A lift's guide rails are mounted on an upright steel plate, 10 mm thick and 543 mm wide, which needs a stiffener at each edge. A slot 30 mm wide runs up the plate's middle. Datum: the plate's back face (x = 0) and the deck (z = 0).
- The tray overhangs to the front and bends the column with 510 N m, at any height up to 900 mm. The column may lean 0.5 mm at most.
- Foot plate below: its top at z = 8, reaching to x = 136.
- The outer cover is screwed to the stiffener's outer side with M4 at x = 78, z = 55, 240, 385, 645 and 905. It curves inward from x = 127 and closes over the top at z = 1040.
- The vehicle is hoisted here: a 20 mm shackle hole above z = 900, 1.3 kN.
- 300 a year.

The bare plate has almost no stiffness across its 10 mm: at 800 mm height, 510 N m would push it over by about 18 mm. Depth cures that cheaply. Two ribs 95 mm deep and 5 mm thick raise the section's second moment from 43,000 to about 3,000,000 mm⁴, and the lean falls to about 0.3 mm.

The load hangs in front, so the ribs' free edges are in tension and don't buckle. A flat blank of S235 is enough, with no folded edge. It is laser-cut and welded to the plate and the foot.

5 mm also takes the cover's M4 threads directly; they are tapped after welding. The shackle hole lies at x = 37.5, z = 945, where 1.3 kN presses with 13 MPa. The upper outer corner is cut off by 70 mm.

The model, in build123d:

```python
"""Gusset. X runs back from the plate's back face, Y is the height above the floor, with the deck at 195, and Z runs through the thickness."""

from build123d import *

DECK = 195
INNER = 320  # the plate's front face, from the vehicle's middle
PLATE_T = 10
BACK = INNER + PLATE_T
GUSSET, GUSSET_TOP, SHACKLE_Z, SHACKLE_D = (95, 5), 1200, 1140, 20
FOOT = (136, 79, 8)
FOOT_TOP = DECK + FOOT[2]
SKIN_SCREW_X = 408
LIFT_SCREW_Z = (250, 435, 580, 840, 1100)
X, Y, Z = Vector(1, 0, 0), Vector(0, 1, 0), Vector(0, 0, 1)
DOWN = (Align.CENTER, Align.CENTER, Align.MAX)


def aim(at, z=Z, x=None):
    """A place at a point, with its Z axis along z."""
    z = Vector(z)
    return Location(Plane(at, x or (Y if abs(z.X) > 0.9 else X), z))


def holes(d, points, out, depth):
    """Plain holes, or threads that go through, from a face that looks along out."""
    with Locations(*[aim(p, out) for p in points]):
        Cylinder(d / 2, depth, align=DOWN, mode=Mode.SUBTRACT)


with BuildPart() as gusset:
    with BuildSketch() as outline:
        Polygon((0, FOOT_TOP), (GUSSET[0], FOOT_TOP), (GUSSET[0], GUSSET_TOP), (0, GUSSET_TOP), align=None)
        chamfer(outline.vertices().sort_by_distance((GUSSET[0], GUSSET_TOP))[0], 70)
    extrude(amount=GUSSET[1])
    holes(4, [(SKIN_SCREW_X - BACK, z, 0) for z in LIFT_SCREW_Z], -Z, GUSSET[1])
    holes(SHACKLE_D, [(GUSSET[0] / 2 - 10, SHACKLE_Z, 0)], -Z, GUSSET[1])  # the vehicle is hoisted by both gussets and at its other end

result = gusset.part
```
